This tray is the body of a drone's slide-in battery; its rear face closes the tail. Millimetres; x from the centreline, y forward, z from the ground.

- Tunnel: 34.2 wide, deck at z 20. Rails on its floor have inner faces at x ±11 and tops at z 3.35.
- Floor ridge for locking: front face y −55.3, top z 3.2. Behind it the floor is open 16 wide for a thumb.
- Tail opening: 34 wide, up to z 35, rear at y −74.3. A receiver looks out at z 29.4.
- Cell 30 × 52 × 7, centre y −38.
- Board 30 × 19.4 × 1, centre y −0.4, underside z 8.2, 1.4 screws at (±12, −6.8). Its socket, 11 × 5.8, faces forward at y 10.8, z 12.1, and must meet a fixed plug. USB opens right at y 2.6.
- A lid, never reopened, closes it at z 18.8.

Must not enter upside down. Release by thumb, under 5 N. 100,000 a year.

Release by thumb suggests a latch in the tray's own floor. A tongue 12 mm wide and 1.6 mm thick is slit free on three sides and carries a barb that overlaps the ridge by 0.8 mm. Pushed at its pad, 25 mm from the root, it clears the ridge at about 3 N and 14 MPa, which moulded ABS bears repeatedly. A post on the tongue meets the lid before a strong thumb can overbend it.

Two keels below the floor run between the rails with 0.1 mm a side, so the socket is centred before it reaches the plug. Upside down they would stand at about z 21 and strike the deck.

The cell lies on two ribs between four end stops with 0.5 mm of play. Bosses carry the board, and notches in the rim pass the socket and USB.

The end cap is part of the same moulding. Slides form its two slots and the receiver's hole.

The slots are 2.4 mm wide and start at z 20, above the lid. Begun below the lid, they would open into the cell's room, where the rear stops end at z 12.8 and leave the top 2 mm of the pouch's end bare, 10 mm in from the outside: a key or a small screwdriver could pierce it.

CAD program (FreeCAD, mm):

```python
"""Battery tray."""

import math
import FreeCAD as App
import Part
from FreeCAD import Vector

WALL = 0.9
RIB, LUG = 1, 1.2
DRAFT = 0.6
SLOPE = math.tan(math.radians(DRAFT))
SMALL_PILOT = 1.1
SMALL_BOSS = 3.2
TAIL = -74.3
TAIL_EYE = 29.4
CAP_HALF, CAP_TOP_EDGE, CAP_BACK, CAP_EYE = 16.8, 34.8, -72.5, (3.9, 4.8)
CAP_SLOT_X, CAP_SLOT_Z = (7.9, 10.3), (20, 27.7)  # above the lid, so that nothing pushed in reaches the cell
TRAY_HALF, TRAY_BOTTOM, TRAY_TOP, TRAY_FRONT, RAIL_X = 16.7, 3.4, 18.8, 10.8, 11
KEEL_BOTTOM = 1.9
KEEL_REAR = -14
KEEL_PLAY = 0.1
LATCH_HALF, LATCH_THICK, LATCH_ROOT, LATCH_BARB, LATCH_END, LATCH_BITE = 6, 1.6, -39, -55, -70.2, 0.8
LATCH_LIFT = 6.2
THUMB_PAD = 12
THUMB_FACE = 0.5
THUMB_RIBS = 5
CELL_SIZE, CELL_AT, CELL_PLAY = (30, 52, 7), (0, -38, 7.8), 0.5  # 703050 pouch cell with its protection circuit
CHARGE_AT = (0, -0.4, 8.2)
CHARGE_SCREWS = [(-12, -6.8), (12, -6.8)]
USB_Y = 2.6
USB_HALF = 4.4
PLUG_HALF = 5.5
BOARD_THICK = 1
# profiles across the body, raised toward the nose
AHEAD = App.Placement(Vector(), App.Rotation(Vector(-1, 0, 0), Vector(0, 0, 1), Vector(0, 1, 0))).toMatrix()
# profiles in side view, raised to the right
ABEAM = App.Placement(Vector(), App.Rotation(Vector(0, 1, 0), Vector(0, 0, 1), Vector(1, 0, 0))).toMatrix()


def both(half):
    return [*half, *((-x, y, r) for x, y, r in reversed(half))]


def rect(x0, x1, y0, y1, r=0.0):
    return [(x0, y0, r), (x1, y0, r), (x1, y1, r), (x0, y1, r)]


def outline(plan, z, inset=0.0):
    """The wire at height z through corners (x, y, radius), with every side moved in by inset."""
    if sum(a[0] * b[1] - b[0] * a[1] for a, b in zip(plan, plan[1:] + plan[:1])) < 0:
        plan = plan[::-1]
    points, turns = [Vector(x, y, z) for x, y, _ in plan], []
    for k, here in enumerate(points):
        come, go = (here - points[k - 1]).normalize(), (points[(k + 1) % len(points)] - here).normalize()
        turn = math.atan2(come.cross(go).z, come.dot(go))
        inward = Vector(0, 0, 1).cross(come + go).normalize()
        corner = here + inward * (inset / math.cos(turn / 2))
        radius = max(plan[k][2] - math.copysign(1, turn) * inset, 0.2) if plan[k][2] else 0
        reach, bulge = radius * abs(math.tan(turn / 2)), math.copysign(radius / math.cos(turn / 2) - radius, turn)
        turns.append((corner - come * reach, corner + inward * bulge, corner + go * reach, radius))
    edges = []
    for (start, middle, end, radius), following in zip(turns, turns[1:] + turns[:1]):
        if radius:
            edges.append(Part.Arc(start, middle, end).toShape())
        edges.append(Part.LineSegment(end, following[0]).toShape())
    return Part.Wire(edges)


def stepped(plan, levels):
    """The plan lofted straight through levels (height, inset)."""
    return Part.makeLoft([outline(plan, z, inset) for z, inset in levels], True, True)


def drafted(plan, z0, z1, inset=0.0, draft=1):
    """The plan extruded from z0 to z1; it narrows on the way (draft 1), widens (-1) or stays (0)."""
    if not draft:
        return Part.Face(outline(plan, min(z0, z1), inset)).extrude(Vector(0, 0, abs(z1 - z0)))
    return stepped(plan, [(z0, inset), (z1, inset + draft * SLOPE * abs(z1 - z0))])


def posts(places, d, z0, z1, draft=1, tip=None):
    """Round posts or holes, d across at z0, and drafted toward z1 or ending tip across."""
    high, way = abs(z1 - z0), Vector(0, 0, 1 if z1 > z0 else -1)
    tip = d - 2 * draft * SLOPE * high if tip is None else tip
    if tip != d:
        return Part.makeCompound([Part.makeCone(d / 2, tip / 2, high, Vector(x, y, z0), way) for x, y in places])
    return Part.makeCompound([Part.makeCylinder(d / 2, high, Vector(x, y, z0), way) for x, y in places])


def holes(places, d, z0, z1):
    return posts(places, d, z0, z1, draft=0)


def mirrored(plan, side):
    return [(side * x, y, r) for x, y, r in plan]


TRAY_WALL = WALL + 0.3  # at the floor
THUMB_PLAN = rect(-LATCH_HALF, LATCH_HALF, LATCH_END, LATCH_END + THUMB_PAD)


def tray_plan():
    return both([(TRAY_HALF, CAP_BACK - 0.6, 0), (TRAY_HALF, TRAY_FRONT, 1)])


def cap_slot(side):
    return rect(side * CAP_SLOT_X[0], side * CAP_SLOT_X[1], *CAP_SLOT_Z)


def cap_eye():
    """The countersunk hole in the end cap, into which the tail's receiver reaches."""
    eye = holes([(0, TAIL_EYE)], CAP_EYE[0], TAIL, CAP_BACK + 0.5)
    eye = eye.fuse(posts([(0, TAIL_EYE)], CAP_EYE[1], TAIL, TAIL + 0.9, tip=CAP_EYE[0]))
    return eye.transformed(AHEAD)


def socket_notch():
    return rect(-PLUG_HALF - 0.2, PLUG_HALF + 0.2, TRAY_FRONT - WALL - 0.6, TRAY_FRONT + 1)


def usb_notch():
    return rect(TRAY_HALF - WALL - 0.6, TRAY_HALF + 1, USB_Y - USB_HALF, USB_Y + USB_HALF)


def make_battery_tray():
    floor, board_top = TRAY_BOTTOM + WALL, CHARGE_AT[2] + BOARD_THICK
    cell_ends = (CELL_AT[1] - CELL_SIZE[1] / 2 - CELL_PLAY, CELL_AT[1] + CELL_SIZE[1] / 2 + CELL_PLAY)
    barb = TRAY_BOTTOM - 0.2 - LATCH_BITE
    tray = drafted(tray_plan(), TRAY_BOTTOM, TRAY_TOP)
    tray = tray.cut(drafted(rect(-TRAY_HALF + TRAY_WALL, TRAY_HALF - TRAY_WALL, CAP_BACK - 0.4, TRAY_FRONT - TRAY_WALL), floor, TRAY_TOP, draft=-1))
    tray = tray.fuse(stepped(rect(-CAP_HALF, CAP_HALF, TAIL + 0.05, CAP_BACK), [(0.3, 0.04), (TRAY_BOTTOM, 0), (CAP_TOP_EDGE, SLOPE * (CAP_TOP_EDGE - TRAY_BOTTOM))]))
    for side in (1, -1):
        tray = tray.cut(drafted(cap_slot(side), TAIL, CAP_BACK + 0.5, draft=0).transformed(AHEAD))
    tray = tray.cut(cap_eye())
    # Two keels run between the belly's rails: they centre the socket on its plug, and keep the battery out when it is upside down
    for side in (1, -1):
        out, bend = RAIL_X - KEEL_PLAY, TRAY_FRONT - 6
        keel = [(out - RIB, KEEL_REAR, 0), (out, KEEL_REAR, 0), (out, bend, 0), (out - 1, bend + 5, 0), (out - 1 - RIB, bend + 5, 0), (out - RIB, bend, 0)]
        tray = tray.fuse(drafted(mirrored(keel, side), TRAY_BOTTOM, KEEL_BOTTOM, draft=0))
    # Latch: a tongue in the floor, with a barb and a flush, ribbed pad. The finger that lifts it draws the battery out by the cap's lip
    slit = both([(LATCH_HALF, LATCH_END, 0), (LATCH_HALF, LATCH_ROOT, 0), (LATCH_HALF + RIB, LATCH_ROOT, 0), (LATCH_HALF + RIB, LATCH_END - RIB, 0)])
    tray = tray.fuse(drafted(rect(-LATCH_HALF, LATCH_HALF, LATCH_END, LATCH_ROOT + 4), floor, TRAY_BOTTOM + LATCH_THICK, draft=0))
    tray = tray.cut(drafted(slit, TRAY_BOTTOM, floor, draft=0))
    hook = [(LATCH_BARB, TRAY_BOTTOM, 0), (LATCH_BARB, barb, 0), (LATCH_BARB + 0.6, barb, 0), (LATCH_BARB + 3.4, TRAY_BOTTOM, 0)]
    tray = tray.fuse(drafted(hook, -4, 4, draft=0).transformed(ABEAM))
    tray = tray.fuse(drafted(THUMB_PLAN, TRAY_BOTTOM, THUMB_FACE))
    tray = tray.cut(drafted(THUMB_PLAN, TRAY_BOTTOM + LATCH_THICK, THUMB_FACE + RIB, LUG))
    for k in range(THUMB_RIBS):
        y = LATCH_END + (k + 0.5) * THUMB_PAD / THUMB_RIBS
        tray = tray.fuse(stepped(rect(1 - LATCH_HALF, LATCH_HALF - 1, y - 0.7, y + 0.7), [(THUMB_FACE, 0), (0.1, 0.25)]))
    lift = (LATCH_ROOT - LATCH_END - 0.6) * math.sin(math.radians(LATCH_LIFT))
    tray = tray.fuse(posts([(0, LATCH_END + 1.4)], 2.4, THUMB_FACE + RIB, TRAY_TOP - lift))  # meets the lid before the thumb can overbend the tongue
    # The cell lies on two ribs, between four stops
    for side in (1, -1):
        tray = tray.fuse(drafted(rect(side * 9, side * (9 + RIB), *cell_ends), floor, CELL_AT[2]))
        for y, way in zip(cell_ends, (-1, 1)):
            tray = tray.fuse(drafted(rect(side * 7.5, side * (TRAY_HALF - 1), y, y + way * (RIB + 0.1)), floor, CELL_AT[2] + 5))
    tray = tray.fuse(posts(CHARGE_SCREWS, SMALL_BOSS, CHARGE_AT[2], floor, draft=-1))
    tray = tray.cut(holes(CHARGE_SCREWS, SMALL_PILOT, CHARGE_AT[2] - 3.6, CHARGE_AT[2]))
    tray = tray.fuse(drafted(rect(-TRAY_HALF + 1, TRAY_HALF - 1, TRAY_FRONT - 2.9, TRAY_FRONT - 1), floor, CHARGE_AT[2]))
    tray = tray.cut(drafted(socket_notch(), board_top - 0.1, TRAY_TOP, draft=-1))
    tray = tray.cut(drafted(usb_notch(), CHARGE_AT[2] + 0.3, TRAY_TOP, draft=-1))
    return tray.removeSplitter()


result = make_battery_tray()
Part.show(result)
```
